- A robot's wrist swings in a fork. A reducer carries one side; this part carries the other.
- Datum: floor of a recess in the wrist body, 44 mm across and 2 mm deep, on the swing axis.
- Ball bearing 40 × 52 × 7 mm, from 10 to 17 mm out. Its inner ring must be fixed on this part; its outer ring slides in the fork.
- The part goes in from outside, through a 49 mm opening in the fork.
- Four M5 screws of class 12.9 on a 29 mm circle pass through it and the wrist body into the reducer. They also clamp the wrist to the reducer, at about 11 kN each.
- Two leads, 6 and 4 mm, pass along the axis in a lining. From 35 mm out the space belongs to them.
- Bearing load up to 700 N.
- Quantity: 400 a year.

At 700 N, strength is no question for a 40 mm journal. The screws decide the material. Each M5 head presses 11 kN onto about 33 mm², some 330 MPa, which would crush aluminium. C45 takes it, and also keeps a good bearing seat.

It is turned from bar, 22 mm long. The foot is 43.96 mm across, centres in the 44 mm recess and still passes the 49 mm opening. It is 10 mm long, so its shoulder sets the bearing's place. The journal is 40.01 mm for a light press fit, and a groove right behind the bearing takes a 40 mm circlip, so the ring cannot creep off.

A 16 mm bore leaves room for the leads and their lining. The four 5.5 mm holes lie between that bore and the circlip groove, with 1.5 mm of wall under the groove. The surface is blackened, which does not alter the fits.

The model, in OpenSCAD:

```openscad
// Stub axle, along z, which points out of the wrist. z = 0 is the middle of the wrist; the recess floor, from which the brief measures, is z = 24.

$fn = 96;

LEAD_IN = 0.5;
PLAY = 0.04;
CLEAR = 5.5;  // M5
OUT_PCD = 29;
OUT_SCREWS = 4;
SPIGOT_L = 2;
BEARING_BORE = 40;
BEARING_T = 7;
BEARING_Y = 34;
WRIST_HALF = 26;
AXLE_END = 46;
CIRCLIP_GROOVE = 37.5;
CIRCLIP_GROOVE_W = 1.85;
AXLE_BORE = 16;

eps = 0.01;
start = WRIST_HALF - SPIGOT_L;
spigot_r = (44 - PLAY) / 2;
seat_r = (BEARING_BORE + 0.01) / 2;
bore_r = AXLE_BORE / 2;

// The turned body, with a lead-in on each edge.
module stub_axle() {
    rotate_extrude()
        polygon([
            [spigot_r - LEAD_IN, start],
            [spigot_r, start + LEAD_IN],
            [spigot_r, BEARING_Y - LEAD_IN],
            [spigot_r - LEAD_IN, BEARING_Y],
            [seat_r, BEARING_Y],
            [seat_r, AXLE_END - LEAD_IN],
            [seat_r - LEAD_IN, AXLE_END],
            [bore_r + LEAD_IN, AXLE_END],
            [bore_r, AXLE_END - LEAD_IN],
            [bore_r, start + LEAD_IN],
            [bore_r + LEAD_IN, start]
        ]);
}

module screw_holes() {
    for (k = [0 : OUT_SCREWS - 1])
        rotate([0, 0, 45 + 360 * k / OUT_SCREWS])
            translate([OUT_PCD / 2, 0, start - 1])
                cylinder(d = CLEAR, h = AXLE_END - start + 2);
}

module groove(outside, d, z, width) {
    translate([0, 0, z])
        difference() {
            cylinder(r = outside / 2 + 1, h = width);
            translate([0, 0, -eps])
                cylinder(d = d, h = width + 2 * eps);
        }
}

difference() {
    stub_axle();
    screw_holes();
    groove(BEARING_BORE, CIRCLIP_GROOVE, BEARING_Y + BEARING_T, CIRCLIP_GROOVE_W);
}
```
